- Job: keep the pleated bellows that cover the front of a saw's bridge beam from sagging or swinging out below.
- Datum: the beam's lower front edge. The beam is 5,310 mm long, 300 mm deep, with a flat underside. Its long edges are rounded by 16 mm; sizes run from where its front face and underside would meet.
- The bellows' lower edge hangs 3 mm above the underside's level; its outermost fold is 112 mm ahead of the beam.
- The carriage passes 23 mm above the underside's level.
- A stop on the saw's ram moves up and down 123.5 mm ahead of the beam; nothing may reach it.
- Pads under the beam, near its ends, begin 40 mm behind the front edge.
- A plate closes each end of the beam. It reaches from 3 mm below the underside upward, and 115 mm ahead of the beam.
- Load: the bellows, 15 kg in all, spread along the length.
- Water and stone slurry run down here. 60 a year.

What's needed is a long shelf with a rim, which is an angle. I use cold-formed S235 angle, 150 x 20 x 3, sawn to the beam's full 5,310 mm and welded on, then painted.

The wide leg lies level with its top against the underside. It reaches 30 mm back under the beam for the weld, the last 14 mm of that on the flat, 10 mm short of the pads, and 120 mm forward. The bellows hang 3 mm above it and rest there when they sag.

The short leg stands up as a lip. Its inner face is 5 mm ahead of the outermost fold, and its top is 17 mm above the underside, so the carriage clears it by 6 mm. The ram's stop passes 3.5 mm ahead of the lip, so the leg can't be any wider; the angle has to be welded on straight.

It needs no fold of its own, but it does need drain holes. The beam's end plates leave only a 2 mm slit beside the lip, which slurry will block; without holes, water stands 17 mm deep and the bellows' edge hangs 14 mm into it. So the wide leg has fifteen 12 mm holes, 300 mm apart about the middle and 105 mm ahead of the beam, drilled and deburred before painting.

CAD program (FreeCAD, mm):

```python
"""Bellows tray. The x axis is the angle's lower front corner, 120 ahead of the beam's front face and 3 below its underside; y points back, z up."""

import FreeCAD as App
import Part
from FreeCAD import Vector

BEAM_HALF = 2655
TRAY = (150, 20, 3)
DRAINS, DRAIN_PITCH, DRAIN_D, DRAIN_Y = 15, 300, 12, 15  # holes close behind the lip


def angle_bar(size, length):
    """An angle along x, its corner on that axis."""
    w, h, wall = size
    corners = [(0, 0), (w, 0), (w, wall), (wall, wall), (wall, h), (0, h)]
    points = [Vector(-length / 2, y, z) for y, z in corners]
    profile = Part.Face(Part.makePolygon(points + points[:1]))
    return profile.extrude(Vector(length, 0, 0))


drains = [
    Part.makeCylinder(DRAIN_D / 2, TRAY[2], Vector((k - (DRAINS - 1) / 2) * DRAIN_PITCH, DRAIN_Y, 0))
    for k in range(DRAINS)
]

result = angle_bar(TRAY, 2 * BEAM_HALF).cut(drains)
Part.show(result)
```
